Please design the blades and body of a small ducted propeller for sea water. It drives ahead when it turns anticlockwise, seen from astern. At 5 m/s it should take about 0.63 N m at 6,300 rpm; the peak is 1.1 N m, with 78 N of thrust.

It sits permanently on a steel hub 13 mm across, from x = 17.5 to 35.5 (x runs forward along the shaft). The hub has a groove of 11 mm diameter at x = 21.5 to 23.5 and a knurl ahead of it. It must stay bare from x = 29 on, where a drive pin goes in.

The duct's bore is 70 mm at its narrowest. Finger guards have their slots at x = 8.5 and x = 44, and the blades must stay 10 mm from both. The fixed hub behind is 30 mm across. We need 800 a year.

Eight hundred a year of a twisted shape calls for a mould. PBT-GF30 is stiff, takes up little water and grips the steel hub's groove and knurl as it is moulded round them.

There are three left-handed blades, 68 mm across, which leaves 1 mm to the duct. A pitch of 66 mm gives 6.9 m/s at 6,300 rpm, so at 5 m/s the slip is 28 %. Each blade spans 68°. The 52° between blades lets the tool open straight along the axis. The blades lie between x = 19.7 and 33.4, more than 10 mm from both guards.

Measured along the axis, a blade is up to 4 mm thick at the root and 1.8 mm at the tip. At peak each carries about 30 N, 9 mm out from the root: 270 N mm over 21 mm³ is 13 MPa.

The body is 30 mm across to continue the fixed hub. It is a cup, open ahead, with walls of about 2.5 mm that cool evenly.

The model, in FreeCAD:

```python
"""Starboard propeller."""

import math
import FreeCAD as App
import Part
from FreeCAD import Vector

PROP_PITCH = 66
BLADES = 3
BLADE_SWEEP = 68
HUB_X, HUB_R, HUB_WALL = (17.5, 35.5), 15, 2.5
CORE_D = 13
CORE_COVERED = 29
CORE_GROOVE_X, CORE_GROOVE_D = (21.5, 23.5), 11  # it keys the plastic, and so does a knurl ahead of it
BLADE = [(28, 1.2, 1.1), (32.3, 2.3, 1.3), (33.7, 3.1, 1.5), (34, 3.7, 1.7), (34, 4, 1.8), (34, 4, 1.8), (33.7, 3.6, 1.6), (32.3, 2.8, 1.4), (28, 1.4, 1.2)]
CORE_GROOVE = [(CORE_GROOVE_X[0], CORE_D / 2), (CORE_GROOVE_X[0], CORE_GROOVE_D / 2), (CORE_GROOVE_X[1], CORE_GROOVE_D / 2), (CORE_GROOVE_X[1], CORE_D / 2)]
AXIS_X = Vector(1, 0, 0)


def on_helix(hand, angle, radius, ahead=0.0):
    """A point of the first blade's pitch surface, at that angle from the middle of the blade."""
    turn = math.radians(hand * angle)
    return Vector(sum(HUB_X) / 2 + PROP_PITCH * angle / 360 + ahead, radius * math.cos(turn), radius * math.sin(turn))


def smooth_loft(sections):
    """A solid through the sections, of degree 8 at most."""
    return Part.makeLoft(sections, True, False, False, 8)


def blades(hand):
    """hand: 1 right, -1 left."""
    sections, root = [], HUB_R - HUB_WALL / 2
    for k, (tip, thick, thin) in enumerate(BLADE):
        angle = BLADE_SWEEP * (k / (len(BLADE) - 1) - 0.5)
        corners = [(root, -thick / 2), (tip, -thin / 2), (tip, thin / 2), (root, thick / 2)]
        points = [on_helix(hand, angle, radius, ahead) for radius, ahead in corners]
        sections.append(Part.makePolygon(points + points[:1]))
    blade = smooth_loft(sections)
    return [blade.rotated(Vector(), AXIS_X, k * 360 / BLADES) for k in range(BLADES)]


def aft_of_parting(hand, inner, outer, aft):
    """What lies between two radii behind the mould's parting: the pitch surface at each blade, then a ramp down to the next."""
    edge, parts = BLADE_SWEEP / 2 + 4, []
    for start, end, rise in ((-edge, edge, 1), (edge, 360 / BLADES - edge, -1)):
        sections = []
        for k in range(9):
            angle = start + (end - start) * k / 8
            low, high = (on_helix(hand, angle, radius, PROP_PITCH * (rise * edge * (k / 4 - 1) - angle) / 360) for radius in (inner, outer))
            sections.append(Part.makePolygon([low, high, Vector(aft, high.y, high.z), Vector(aft, low.y, low.z), low]))
        parts.append(smooth_loft(sections))
    sectors = [part.rotated(Vector(), AXIS_X, k * 360 / BLADES) for k in range(BLADES) for part in parts]
    return sectors[0].multiFuse(sectors[1:])


def hub_cup():
    """A cup with a sleeve round the steel hub, open and drafted ahead."""
    (aft, front), floor, sleeve = HUB_X, HUB_X[0] + 3, CORE_D / 2
    room = [(front, HUB_R - HUB_WALL), (floor, HUB_R - HUB_WALL - 0.3), (floor, sleeve + HUB_WALL + 0.2), (CORE_COVERED, sleeve + HUB_WALL)]
    profile = [(aft, sleeve), (aft, HUB_R - 0.1), (front, HUB_R - 0.35), *room, (CORE_COVERED, sleeve), *CORE_GROOVE[::-1]]
    points = [Vector(x, radius, 0) for x, radius in profile]
    return Part.Face(Part.makePolygon(points + points[:1])).revolve(Vector(), AXIS_X, 360)


def hub_cone():
    """The hub's outside behind the parting, drafted aft."""
    return Part.makeCone(HUB_R, HUB_R + 0.25, HUB_X[1] - HUB_X[0], Vector(HUB_X[0], 0, 0), AXIS_X)


hand = -1

cup, cone, vanes = hub_cup(), hub_cone(), blades(hand)
pads = cone.common(aft_of_parting(hand, HUB_R - 1, HUB_R + 3, HUB_X[0] - 2))
screw = cup.multiFuse([pads] + vanes).removeSplitter()

result = screw
Part.show(result)
```
